A robot's roll motor sticks out 122 mm behind its cast housing and needs a dust cover that also takes the end of the arm's cable hose and a user socket, and comes off without cutting the harness. From the roll axis in the housing's rear face (137 high, 152 wide, reaching 62 below the axis and 84 toward the hose), with y away from the hose and z up, M5 threads lie at (−60, −47), (−48, 60), (47, −45) and (32, 60). On the plane y = −79, both 29 mm behind that face, sit the hose's flange at z = −13 (58 square, M4 on 46 square, 36 mm cable way) and the socket at z = 42 (30 square, M3 on 23 square, Ø20 body); cables loop round the Ø60 motor out to radius 55, knocks are likely, and 800 are made yearly.

Knocks rule out a thin sheet box, and the hose needs a firm seat, so the cover is sand cast in A356 with 4 mm walls. At 800 a year a pattern pays where a die would be hard to justify.

It has two steps. A hood 62 deep matches the housing's outline and gives room for the cable loops. A narrower cap covers the motor; it ends 196 from the joint, about 70 more than the motor needs.

Hose and socket share one milled flat on the hood, 8 to 9 mm thick behind, enough for M4 threads. The cable way is a 36 wide slot that runs out through the joint face. Once the hose's flange is unscrewed, the cover draws straight back off the cables. The socket's lead has its plug under the cover; its turn round the motor gives the slack to draw the cover back and unplug it.

Four bosses run the depth of the hood, so long M5 screws go in from behind, with their heads in counterbores. At some 60 mm deep, bosses with parallel sides would tear the sand, so these have 1.2° of draft, which adds 1.3 mm to their radius at the hood's rear and still leaves the cable loops 1 mm.

The part in build123d (millimetres):

```python
"""Motor cover. x runs along the roll axis toward the housing, whose rear face lies at x = 112. y and z are the brief's, but the far and near sides of the sections count toward -y."""

import math
from bisect import bisect
from collections import namedtuple
from functools import cache
from itertools import accumulate
from build123d import *

SIDES = {"+Z": Plane.XY, "-Z": Plane((0, 0, 0), (1, 0, 0), (0, 0, -1)), "+X": Plane.YZ, "-X": Plane((0, 0, 0), (0, 1, 0), (-1, 0, 0)),
         "-Y": Plane.XZ, "+Y": Plane((0, 0, 0), (1, 0, 0), (0, 1, 0))}
STOCK = 3  # machining stock on castings
DRAFT = 1.2
LEAD_IN = 0.5
DRILL_POINT, JIG_DRILL_POINT = 0.18, 0.3  # of the diameter, at 140 and 118 degrees
PITCHES = {3: 0.5, 4: 0.7, 5: 0.8, 6: 1, 8: 1.25, 10: 1.5, 12: 1.75}
CLEAR = {3: 3.4, 4: 4.5, 5: 5.5, 6: 6.6, 8: 9, 10: 11}
CONDUIT_BORE = 36
FITTING_SCREWS = (46, 46)
USER_SCREWS = (23, 23)
USER_BODY = 20
CASE_REAR = 112
CASE_SECTION = (-62, 75, -68, 84, 4.5, 0)  # bottom, top, far side, near side, fullness, parting
COVER_HOOD, COVER_END, COVER_WALL = 50, -84, 4
HOOD_SECTION, CAP_ROOT, CAP_END = (-61, 71, -64, 81, 4.5, 0), (-60, 52, -45, 45, 2.6, 0), (-57, 41, -41, 41, 2.3, 0)
COVER_SCREWS, COVER_SCREW_SEAT = [(-60, -47), (-48, 60), (47, -45), (32, 60)], 59
CONDUIT_AT, SOCKET_AT, SOCKET_Y = (83, -13), (83, 42), -79
COVER_PAD = (52, -44, 61)  # the flat that carries both: its rear end, its lower and its upper edge


def area(points):
    return sum(p[0] * q[1] - p[1] * q[0] for p, q in zip(points, [*points[1:], points[0]])) / 2


def corners(points):
    """Each corner (x, y, radius) of a closed outline as the start, middle and end of its arc."""
    out = []
    for before, here, after in zip([points[-1], *points], points, [*points[1:], points[0]]):
        p, r = Vector(*here[:2]), here[2] if len(here) > 2 else 0
        a, b = (Vector(*before[:2]) - p).normalized(), (Vector(*after[:2]) - p).normalized()
        half = math.acos(max(-1, min(1, a.dot(b)))) / 2
        out.append((p + a * (r / math.tan(half)), p + (a + b).normalized() * (r / math.sin(half) - r), p + b * (r / math.tan(half))) if r else (p, p, p))
    return out


def outline(points, plane=Plane.XY):
    """A sketch from its corners."""
    arcs, edges = corners(points if area(points) > 0 else points[::-1]), []
    for (start, middle, end), (following, _, _) in zip(arcs, [*arcs[1:], arcs[0]]):
        if (end - start).length > 1e-6:
            edges.append(Edge.make_three_point_arc(start, middle, end))
        if (following - end).length > 1e-6:
            edges.append(Edge.make_line(end, following))
    return plane * Face(Wire(edges))


def profile(points, at=Location()):
    """A half section (radius, height, corner radius), to revolve about the z of at."""
    return at * outline(points, Plane.XZ)


def rectangle(x0, y0, x1, y1, r=0):
    return [(x0, y0, r), (x1, y0, r), (x1, y1, r), (x0, y1, r)]


def centred(size, at=(0, 0), r=0):
    return rectangle(at[0] - size[0] / 2, at[1] - size[1] / 2, at[0] + size[0] / 2, at[1] + size[1] / 2, r)


def grid(size, at=(0, 0)):
    return [p[:2] for p in centred(size, at)]


def spot(side, at, level):
    """The point at that level along the side's axis; at gives the other two coordinates, in their order."""
    k = "XYZ".index(side[1])
    return Vector(*at[:k], level, *at[k:])


def seat(side, at=(0, 0), level=0):
    """A place whose z looks out toward that side."""
    return Pos(spot(side, at, level)) * Location(SIDES[side])


Flat = namedtuple("Flat", "name side box top floor")
Bore = namedtuple("Bore", "name side at d top floor cored fit island", defaults=(0, False, 0))  # cored: what is open already
Pocket = namedtuple("Pocket", "name side points top floor")
Holes = namedtuple("Holes", "name side at d top floor kind through pitch", defaults=("drill", False, 0))  # kind: drill, tap, ream or sink
Passage = namedtuple("Passage", "name start end d")  # a hole between two points, drilled in a jig
Tapping = namedtuple("Tapping", "name place d depth through pitch", defaults=(False, 0))  # a thread down the z of place, drilled in a jig


def pitch_of(holes):
    return holes.pitch or PITCHES[holes.d]


def machine(features):
    """Takes the features out of the part that is being built."""
    for kind in (Flat, Pocket, Bore, Holes, Tapping, Passage):
        tools = []
        for f in (f for f in features if isinstance(f, kind)):
            if kind is Passage:
                place, depth = Location(Plane(f.start, z_dir=f.end - f.start)), (f.end - f.start).length
                tools.append(place * Solid.revolve(profile([(0, 0), (f.d / 2, 0), (f.d / 2, depth), (0, depth + JIG_DRILL_POINT * f.d)]), 360, Axis.Z))
                continue
            depth = f.depth if kind is Tapping else abs(f.top - f.floor)
            if kind in (Flat, Pocket):
                points = rectangle(*f.box) if kind is Flat else f.points
                face = outline([(u, v * (-1 if f.side in ("-X", "+Y", "-Z") else 1), r) for u, v, r in points], Plane(seat(f.side, level=f.floor)))
                tools.append(Solid.extrude(face, SIDES[f.side].z_dir * depth))
                continue
            r = f.d / 2
            if kind is Bore:
                mouth = [(r, depth - LEAD_IN), (r + LEAD_IN, depth)] if f.fit else [(r, depth)]
                section, places = [(f.island / 2, 0), (r, 0), *mouth, (f.island / 2, depth)], [seat(f.side, f.at, f.floor)]
            else:
                jig = kind is Tapping
                pilot = (jig or f.kind == "tap") and not f.through
                core, run_out, top = *((r - pitch_of(f) / 2, 2 * pitch_of(f)) if pilot else (0, 0)), depth + jig
                section = [*([(0, -run_out - (JIG_DRILL_POINT if jig else DRILL_POINT) * 2 * core), (core, -run_out), (core, 0)] if pilot else [(0, 0)]), (r, 0), (r, top), (0, top)]
                places = [f.place * Pos(0, 0, -depth)] if jig else [seat(f.side, at, f.floor) for at in f.at]
            tool = Solid.revolve(profile(section), 360, Axis.Z)
            tools += [place * tool for place in places]
        if tools:
            add(tools, mode=Mode.SUBTRACT)


def section(x, y0, y1, z0, z1, n, mid, slope, side):
    """The outline across X at x: y0 to y1 wide at height mid, z0 to z1 high. n: 2 an ellipse, 3 full, 6 nearly square; (above, below) if they differ. Both halves lean in from mid by slope, the draft."""
    y, half, edges = (y0 + y1) / 2, (y1 - y0) / 2, []
    for high, power in zip((z1 - mid, z0 - mid), n if isinstance(n, tuple) else (n, n)):
        if abs(high) < 1e-6:
            edges.append(Edge.make_line((x, y1, mid), (x, y0, mid)))
            continue
        lean = min(slope * abs(high), 0.6 * half)
        turns = [k * math.pi / 400 for k in range(401)]
        rise = [abs(math.sin(t)) ** (2 / power) if 0 < k < 400 else 0 for k, t in enumerate(turns)]
        fine = [Vector(x, y + (half - lean * r) * math.copysign(abs(math.cos(t)) ** (2 / power), math.cos(t)), mid + high * r) for t, r in zip(turns, rise)]
        run = [0, *accumulate((b - a).length for a, b in zip(fine, fine[1:]))]
        spots = [(bisect(run, s := run[-1] * k / 12) - 1, s) for k in range(1, 12)]
        points = [fine[0], *(fine[i] + (fine[i + 1] - fine[i]) * ((s - run[i]) / (run[i + 1] - run[i])) for i, s in spots), fine[-1]]
        ways = [Vector(0, -lean, way * high).normalized() * (run[-1] / 12) for way in (1, -1)]
        edges.append(Edge.make_spline(points, ways, parameters=list(range(13)), scale=False))
    return Wire([edges[side < 0], Edge.make_line((x, y0, mid), (x, y1, mid))] if side else edges)


def rounded(s, depth, how):
    """Rows that close the end s over depth: a "dome", a barrel about "y" or "z" (which narrows at its tip, for draft), or "flat" with an edge of that radius."""
    x, y0, y1, z0, z1, n, mid = s
    y, out = (y0 + y1) / 2, []
    for f in (0.12, 0.2, 0.3, 0.4, 0.5, 0.6, 0.7, 0.8, 0.87, 0.93, 0.97, 0.99, 1):
        fy, fz = {"dome": (f, f), "y": (1, f), "z": (f, 1 - (1 - f) ** 4 * 1.3), "flat": (1, 1)}[how]
        edge = abs(depth) * (1 - f) * (how == "flat")
        out.append((x + depth * (1 - math.sqrt(1 - f * f)), y + (y0 - y) * fy + edge, y + (y1 - y) * fy - edge, mid + (z0 - mid) * fz + edge, mid + (z1 - mid) * fz - edge, n, mid))
    return out


def even(rows):
    """Rows at even steps, on curves that pass through the given ones and never overshoot them: a loft through uneven sections bulges."""
    flat = [(*r[:5], *(r[5] if isinstance(r[5], tuple) else (r[5], r[5])), r[6]) for r in rows]
    steps = [math.hypot(b[0] - a[0], max(abs(v - u) for u, v in zip(a[1:5], b[1:5]))) for a, b in zip(flat, flat[1:])]
    rates = [[(v - u) / h for u, v in zip(a, b)] for a, b, h in zip(flat, flat[1:], steps)]
    slopes = [rates[0], *([2 * p * q / (p + q) if p * q > 0 else 0 for p, q in zip(a, b)] for a, b in zip(rates, rates[1:])), rates[-1]]
    out, count = [], min(max(round(sum(steps) / 15), 20), 40)
    for i in range(count):
        s, k = i * sum(steps) / (count - 1), 0
        while k < len(steps) - 1 and s > steps[k]:
            s, k = s - steps[k], k + 1
        t, h = s / steps[k], steps[k]
        r = [(1 + 2 * t) * (1 - t) ** 2 * a + t * (1 - t) ** 2 * h * p + t * t * (3 - 2 * t) * b + t * t * (t - 1) * h * q for a, b, p, q in zip(flat[k], flat[k + 1], slopes[k], slopes[k + 1])]
        out.append((*r[:5], (r[5], r[6]), r[7]))
    return out


def laid(rows, wall, start, end, past):
    rows = [(*r[:5], r[5] if len(r) > 5 else 2.5, r[6] if len(r) > 6 else (r[3] + r[4]) / 2) for r in rows]
    if wall:
        slope = lambda k, i: (rows[min(k + 1, len(rows) - 1)][i] - rows[max(k - 1, 0)][i]) / (rows[min(k + 1, len(rows) - 1)][0] - rows[max(k - 1, 0)][0])
        rows = [(r[0], *(r[i] + wall * math.hypot(1, slope(k, i)) * (1 if i % 2 else -1) for i in range(1, 5)), *r[5:]) for k, r in enumerate(rows)]
    for way, how in ((1, start), (-1, end)):
        first, rest = (rows[0], rows[1:]) if way > 0 else (rows[-1], rows[-2::-1])
        first = (first[0] + way * (wall if how else -past * bool(wall)), *first[1:])
        rows = ((rounded(first, way * max(how[0] - wall, 1), how[1]) if how else [first]) + rest)[::way]
    return even(rows)


def body(rows, wall=0.0, start=None, end=None, side=0, past=1.0, draft=1.5, at=Plane.XY):
    """A smooth solid along X through rows (x, y0, y1, z0, z1, n, mid); n and mid may be left off; mid = z0 (a flat bottom) is for solid bodies with square or dome ends only.
    start, end: (depth, "dome", "y", "z" or "flat") closes that end inside the first or last x, round or with an edge radius, and the next row lies further in than depth; None cuts it square and leaves it open.
    With wall: the room inside, which runs past an open end. side: 1 or -1 gives only what lies above or below mid; a room then reaches 1 past it, so that a half shell is the one less the other. at: where X, Y and Z lie."""
    rows = [(*r[:6], r[6] - side * bool(wall)) for r in laid(rows, wall, start, end, past)]
    near = [(rows[max(k - 1, 0)], rows[min(k + 1, len(rows) - 1)]) for k in range(len(rows))]
    steep = [min(math.hypot(1, max(abs(b[1] - a[1]), abs(b[2] - a[2])) / (b[0] - a[0])), 4) for a, b in near]
    return Solid.make_loft([at * section(*r, math.tan(math.radians(draft)) * s, side) for r, s in zip(rows, steep)])


def shrunk(section, by):
    low, high, far, near, *rest = section
    return (low + by, high - by, far + by, near - by, *rest)


def cover_body(wall, rim):
    """The two steps of the cover: the hood, which takes the conduit and the user socket, and the cap over the motor."""
    with BuildPart() as shape:
        add(body([(COVER_HOOD + wall, *shrunk(HOOD_SECTION, wall)), (rim, *shrunk(CASE_SECTION, wall))], start=(8 - wall, "flat"), at=Plane.XZ))
        add(body([(COVER_END + wall, *shrunk(CAP_END, wall)), (COVER_HOOD + 12, *shrunk(CAP_ROOT, wall))], start=(16 - wall, "flat"), at=Plane.XZ))
    return shape.part


@cache
def cover_skin():
    rim, (rear, low, high) = CASE_REAR + STOCK, COVER_PAD
    with BuildPart() as pad:
        extrude(outline(rectangle(SOCKET_Y - STOCK, low - 2, -CAP_ROOT[3], high + 2, 4), Plane.YZ.offset(rim)), rear - rim, taper=DRAFT)
        fillet(pad.edges().group_by(Axis.X)[0], 2)
    with BuildPart() as skin:
        add(cover_body(0, rim))
        add(pad.part)
    return skin.part


@cache
def cover_rooms():
    with BuildPart() as rooms:
        add(cover_body(COVER_WALL, CASE_REAR + STOCK + 1))
        r = 7.5 + (CASE_REAR - COVER_HOOD) * math.tan(math.radians(DRAFT))  # of the screw bosses at the hood's rear; 7.5 at the joint
        for y, z in COVER_SCREWS:
            boss = rectangle(y - r, z - math.copysign(r, z), y + r, 1.6 * z, r)  # runs out into the hood's wall
            extrude(outline(boss, Plane.YZ.offset(COVER_HOOD)), CASE_REAR - COVER_HOOD + 8, taper=DRAFT, mode=Mode.SUBTRACT)
        pad = rectangle(SOCKET_Y - 12, COVER_SCREWS[0][1], SOCKET_Y + 9, SOCKET_AT[1] + 24, 4)  # behind the user socket and the conduit's flange
        extrude(outline(pad, Plane.YZ.offset(COVER_HOOD)), CASE_REAR - COVER_HOOD + 8, taper=DRAFT, mode=Mode.SUBTRACT)
    return rooms.part


COVER_CUTS = [
    Flat("Joint face", "+X", (-CASE_SECTION[3] - 2, CASE_SECTION[0] - 2, -CASE_SECTION[2] + 2, CASE_SECTION[1] + 2), CASE_REAR + STOCK, CASE_REAR),
    Holes("Screw holes", "+X", COVER_SCREWS, CLEAR[5], CASE_REAR, COVER_SCREW_SEAT, through=True),
    Holes("Counterbores", "-X", COVER_SCREWS, 10, COVER_HOOD - 1, COVER_SCREW_SEAT, "sink"),
    Flat("Seat of the conduit's flange and the user socket", "-Y", (COVER_HOOD, COVER_PAD[1] - 3, CASE_REAR, COVER_PAD[2] + 3), -CASE_SECTION[3], SOCKET_Y),
    Pocket("Conduit slot", "-Y", centred((2 * CONDUIT_BORE + 4, CONDUIT_BORE), (CONDUIT_AT[0] + CONDUIT_BORE / 2 + 2, CONDUIT_AT[1]), CONDUIT_BORE / 2), SOCKET_Y, SOCKET_Y + 12),  # open, so that the cover comes off the harness
    Holes("Conduit flange threads", "-Y", grid(FITTING_SCREWS, CONDUIT_AT), 4, SOCKET_Y, SOCKET_Y + 10, "tap", True),
    Holes("User socket hole", "-Y", [SOCKET_AT], USER_BODY + 0.5, SOCKET_Y, SOCKET_Y + 10, through=True),
    Holes("User socket threads", "-Y", grid(USER_SCREWS, SOCKET_AT), 3, SOCKET_Y, SOCKET_Y + 6, "tap"),
]

with BuildPart() as cover:
    add(cover_skin())
    add(cover_rooms(), mode=Mode.SUBTRACT)
    machine(COVER_CUTS)

result = cover.part
```
